At the plus end of a row of three C cells, this contact takes up to 2.6 A at work from the last cell's nub, which is 6.5 mm across and pushes with 2 to 8 N. It is screwed on top of the battery bay's roof with a 2.9 mm screw, and that screw's seat is the datum. The nub's face is 5.8 mm from the screw's axis, and the cells' axis is 24.1 mm below the seat. The way down is a slot in the roof, 8.8 mm wide. In the bay, two shoulders that keep out a reversed cell stand at least 9.8 mm apart, and a rib of the housing can back the contact. Cells are pushed in from below. A 22 AWG lead is soldered on above the roof, to one side, since a motor is close by in line with the row. With two in each product, 100,000 are needed a year.

The spring that presses the cells together is at the other end of the row, so this contact only has to stand still. It is a bent strip, 8 mm wide, which passes the slot and fits between the shoulders.

The foot lies under the screw. A right-angled bend with a 2.4 mm inner radius sends the leg down, its face 5.8 mm from the screw's axis, where the nub meets it. The leg runs straight for 27.5 mm, past the whole nub. Its last 3 mm lean 25° away from the cells, so a cell coming up from below slides past the tip.

The rib behind takes the push, so 0.4 mm of 301 spring strip is enough. It is stamped and bent, then nickel-plated for solder and for a clean contact. A tag with a 1.6 mm eye stands out sideways, 7 mm from the screw, and keeps the lead away from the motor.

The part in CadQuery (millimetres):

```python
"""Plus contact. It stands still against a rib; its tag points aside, clear of the motor."""

import math
import cadquery as cq


def sin(degrees):
    return math.sin(math.radians(degrees))


def cos(degrees):
    return math.cos(math.radians(degrees))


CLEAR = 3.2
PLUS_AT = 81
PLUS_SCREW = 75.2
CONTACT_W = 8
CONTACT_T = 0.4
CONTACT_R = 2.4
PLUS_FOOT, PLUS_BENDS, PLUS_LEG, PLUS_TAIL = PLUS_AT - PLUS_SCREW - CONTACT_R, (90, -25), 27.5, 3
CONTACT_HEEL, TAG_L, TAG_W, TAG_EYE = 4, 5, 4, 1.6
TAG_OUT = CONTACT_HEEL + TAG_L - TAG_W / 2
PLUS_TAG = 90


def chord(radius, heading, bend):
    """The step from end to end of a bend; a negative radius walks it backwards."""
    length = 2 * radius * sin(abs(bend) / 2)
    return length * cos(heading + bend / 2), -length * sin(heading + bend / 2)


foot = PLUS_FOOT
bends = PLUS_BENDS
leg = PLUS_LEG
tail = PLUS_TAIL
tag_turn = PLUS_TAG

first, second = bends[0], sum(bends)
inner, outer = CONTACT_R, CONTACT_R + CONTACT_T

strip = (
    cq.Workplane("XZ")
    .moveTo(-CONTACT_HEEL, 0)
    .lineTo(foot, 0)
    .tangentArcPoint(chord(inner, 0, first))
    .polarLine(leg, -first)
    .tangentArcPoint(chord(outer, first, bends[1]))
    .polarLine(tail, -second)
    .polarLine(CONTACT_T, 90 - second)
    .polarLine(tail, 180 - second)
    .tangentArcPoint(chord(-inner, first, bends[1]))
    .polarLine(leg, 180 - first)
    .tangentArcPoint(chord(-outer, 0, first))
    .lineTo(-CONTACT_HEEL, CONTACT_T)
    .close()
    .extrude(CONTACT_W / 2, both=True)
)
tag = (
    cq.Workplane("XY")
    .transformed(rotate=(0, 0, tag_turn))
    .center(CONTACT_HEEL, 0)
    .rect(2 * TAG_L, TAG_W)
    .extrude(CONTACT_T)
)
screw_hole = cq.Workplane("XY").circle(CLEAR / 2).extrude(CONTACT_T)
eye = (
    cq.Workplane("XY")
    .center(TAG_OUT * cos(tag_turn), TAG_OUT * sin(tag_turn))
    .circle(TAG_EYE / 2)
    .extrude(CONTACT_T)
)

result = strip.union(tag).cut(screw_hole).cut(eye)
```
